We need a cover for the service opening in a desk figure's belly. It must come off by hand with a fingernail or blade, and go back many times.

Datum: desk level on the body's axis, z up, front at −y, in mm. The body is round about z, with radius 94 at z = 48, 97 at 70, 93 at 102, 82 at 137 and 67 at 170. The pear-shaped opening runs from z = 52 to 167. It is 108 wide at z = 79, 78 at 116 and 62 at 150. A ledge, 3 wide, lies 3.25 below the skin; it is cut away over a width of 8 at the middle of the opening's lower edge. Behind it, four lugs, each 12 high, offer rear catching corners at (±49.5, −63, 82) and (±28, −56, 141), facing inward.

The cover must not stand proud of the skin. It carries no load but handling. Indoor use, 50 a year.

The cover has to follow a doubly curved skin and carry its own catches, which powder printing in PA12 does in one piece. It is 2.2 mm thick and lies 1 mm below the skin, so its edge reads as a deliberate outline. A gap of 0.3 mm runs all round.

Four hooks, 8 mm wide and 1.6 mm thick, reach back to the lugs. Each hook stands 0.2 mm off its lug and has a barb 1 mm high, so it catches by 0.8 mm. The barbs let go over a 50° ramp, so a straight pull releases them; I estimate 20 N, to be tested. A notch in the lower edge, 8 mm wide, opens the gap there to 1.5 mm for a nail or blade. The part prints upright, so the hooks lie in the layers and bend along them.

CAD program (CadQuery, mm):

```python
"""Belly hatch."""

import math
import cadquery as cq

SIDES = (1, -1)  # the figure's left, its right
GAP = 0.2  # between each hook and its lug; the gap round the outline is 1.5 times this
EGG = [(36, 10), (51, 12.5), (66, 18), (82, 29), (94, 48), (97, 70), (93, 102), (82, 137), (67, 170), (54, 190), (42, 200.5), (30, 205)]  # radius, height
BELLY = [(0, 52), (28, 55), (46, 64), (54, 79), (50, 96), (39, 116), (34, 131), (31, 150), (23, 162), (0, 167)]  # half width, height
HATCH_SUNK = 1
HATCH_T = 2.2
HATCH_HOOKS = [(49.5, -63, 82), (28, -56, 141)]  # the catching corner of each lug
HATCH_HOOK_W, HATCH_HOOK_T, HATCH_RAMP = 8, 1.6, 50  # the hatch comes off with about 20 N
PRY_W, PRY_H = 8, 1.5  # a nail or blade gets behind its lower edge
BARB, BARB_L = 1, 3  # every snap hook catches by 0.8


def egg(inset=0):
    """The body's form, inset by so much all round."""
    knots = [0.0]
    for a, b in zip(EGG, EGG[1:]):
        knots.append(knots[-1] + math.dist(a, b))
    line = cq.Edge.makeSpline([cq.Vector(r, z) for r, z in EGG], parameters=knots)
    points = []
    for (r, z), knot in zip(EGG, knots):
        t = line.tangentAt(knot, mode="parameter")
        points.append((r - t.y * inset, z + t.x * inset))
    return (
        cq.Workplane("YZ")
        .moveTo(0, points[0][1])
        .lineTo(*points[0])
        .spline(points[1:], includeCurrent=True)
        .lineTo(0, points[-1][1])
        .close()
        .revolve(360, (0, 0), (0, 1))
    )


def belly(grow=0):
    """The hatch's outline, drawn out through the front of the body."""
    line = cq.Edge.makeSpline([cq.Vector(x, z) for x, z in BELLY + [(-x, z) for x, z in BELLY[-2:0:-1]]], periodic=True)
    points = []
    for k in range(36):
        p, t = line.positionAt(k / 36), line.tangentAt(k / 36)
        points.append((p.x + t.y * grow, p.y - t.x * grow))
    return (
        cq.Workplane("XZ")
        .workplane(offset=30)
        .spline(points, periodic=True, makeWire=True)
        .extrude(80)
    )


def hook_outline(root, catch, face, thick, ramp):
    """A snap hook that runs from root to catch along the first axis, with its barb beyond face on the second. It lets go over a ramp of so many degrees."""
    way, out = math.copysign(1, catch - root), math.copysign(1, face)
    back, tip = face - out * thick, catch + way * BARB_L
    crest = catch + way * BARB / math.tan(math.radians(ramp))
    return [(root, back), (root, face), (catch, face), (crest, face + out * BARB), (crest + way * 0.3, face + out * BARB), (tip, face - out * 0.3), (tip, back)]


hatch = belly(-1.5 * GAP).cut(egg(HATCH_SUNK + HATCH_T))
for x, y, z in HATCH_HOOKS:
    plane = cq.Plane(origin=(0, 0, z), xDir=(0, 1, 0), normal=(0, 0, 1))
    for side in SIDES:
        hook = (
            cq.Workplane(plane)
            .polyline(hook_outline(-100, y - 0.1, side * (x - GAP), HATCH_HOOK_T, HATCH_RAMP))
            .close()
            .extrude(HATCH_HOOK_W / 2, both=True)
        )
        hatch = hatch.union(hook)
hatch = hatch.intersect(egg(HATCH_SUNK))

# pry notch
notch = cq.Workplane("XZ").pushPoints([BELLY[0]]).slot2D(PRY_W, 2 * PRY_H).extrude(100)
hatch = hatch.cut(notch)

result = hatch
```
